A robot's water cannon stands on a narrow foot, and two cross pieces, 240 a year in all, spread its load to the deck. Measured from the cross piece's middle on the deck's top, M8 studs stand 24 mm high at 60 mm to each side and must still take a washer and a 9 mm nut, and the foot, 30 mm wide, rests on top with an M8 thread 15 mm deep over the middle. The jet can tip the foot sideways with 36 N m and lift it with 220 N, in constant wet.

The piece is a short beam between two studs, pulled and twisted in the middle. I mill it from 6061: 150 mm long, 30 wide and 12 thick, anodised against the wet.

The thickness comes from both ends. The studs leave 24 − 9 − 1.6 = 13.4 mm under nut and washer, so 12 fits. For strength, let one bar take everything: 36 / 2 + 220 × 0.12 / 4 = 24.6 N m. At the middle the screw's countersink leaves 12 mm of width, so 12 × 12² / 6 = 288 mm³ and 85 MPa, about a third of the yield stress.

The middle screw comes from below. Its head lies in an 18 mm countersink, so the bar sits flat on the deck. The three holes are 9 mm, and the bar's upright corners have a radius of 10 mm.

CAD program (build123d, mm):

```python
"""Foot bar."""

from math import atan2, dist, pi, sqrt, tan
from build123d import *

CLEAR = {3: 3.4, 4: 4.5, 5: 5.5, 6: 6.6, 8: 9.0}
SINK = {4: 9.0, 5: 11.2, 6: 13.5, 8: 18.0}
BEAM_W = 30
BAR_L, BAR_T, BAR_BOLT_Y = 150, 12, 60


def outline(points):
    """A face through the points. A third number is the radius of the arc that leads to that point, counter-clockwise if positive."""
    edges = []
    for a, b in zip(points[-1:] + points, points):
        chord = dist(a[:2], b[:2])
        if chord > 1e-6 and len(b) == 2:
            edges.append(Edge.make_line(a[:2], b))
        elif chord > 1e-6:
            bulge = (abs(b[2]) - sqrt(max(b[2] ** 2 - chord ** 2 / 4, 0))) / chord * (1 if b[2] > 0 else -1)
            crown = ((a[0] + b[0]) / 2 + bulge * (b[1] - a[1]), (a[1] + b[1]) / 2 - bulge * (b[0] - a[0]))
            edges.append(Edge.make_three_point_arc(a[:2], crown, b[:2]))
    face = Face(Wire(edges))
    return face if face.normal_at().Z > 0 else -face


def turn_at(a, b, c):
    """The angle through which a line from a over b to c turns left, in radians."""
    return (atan2(c[1] - b[1], c[0] - b[0]) - atan2(b[1] - a[1], b[0] - a[0]) + pi) % (2 * pi) - pi


def filleted(corners):
    """Points for outline() from corners whose third number is a fillet radius."""
    points = []
    for a, b, c in zip(corners[-1:] + corners, corners, corners[1:] + corners[:1]):
        if len(b) == 2:
            points.append(b)
            continue
        turn = turn_at(a, b, c)
        back = b[2] * tan(abs(turn) / 2)
        ends = [tuple(b[i] + (p[i] - b[i]) * back / dist(p[:2], b[:2]) for i in (0, 1)) for p in (a, c)]
        points += [ends[0], (*ends[1], b[2] if turn > 0 else -b[2])]
    return points


def backward(points):
    arcs = [p[2:] for p in points[1:]] + [()]
    return [(*p[:2], *(-r for r in arc)) for p, arc in zip(points, arcs)][::-1]


def half_section(outside, inside=None):
    """Half of a round piece, from its outer and inner lines of (radius, z)."""
    return Plane.XZ * outline(outside + backward(inside or [(0, outside[0][1]), (0, outside[-1][1])]))


def slab(x0, x1, y0, y1, radius=0):
    return outline(filleted([(x, y, radius) if radius else (x, y) for x, y in ((x0, y0), (x1, y0), (x1, y1), (x0, y1))]))


def facing(at, way):
    return Location(Plane(at, z_dir=way))


def at_height(points, z):
    return Locations(*[(x, y, z) for x, y in points])


def hole(d, depth, bore=None, sink=None):
    """A hole down from each location, with a counterbore (diameter, depth) or a 90 degree countersink."""
    mouth = [(d / 2, -bore[1]), (bore[0] / 2, -bore[1]), (bore[0] / 2, 0)] if bore else [(d / 2, (d - sink) / 2), (sink / 2, 0)] if sink else [(d / 2, 0)]
    add(Solid.revolve(half_section([(d / 2, -depth), *mouth]), 360, Axis.Z), mode=Mode.SUBTRACT)


with BuildPart() as bar:
    extrude(slab(-BEAM_W / 2, BEAM_W / 2, -BAR_L / 2, BAR_L / 2, 10), BAR_T)
    with at_height([(0, -BAR_BOLT_Y), (0, BAR_BOLT_Y)], BAR_T):
        hole(CLEAR[8], BAR_T)
    with Locations(facing((0, 0, 0), (0, 0, -1))):
        hole(CLEAR[8], BAR_T, sink=SINK[8])

result = bar.part
```
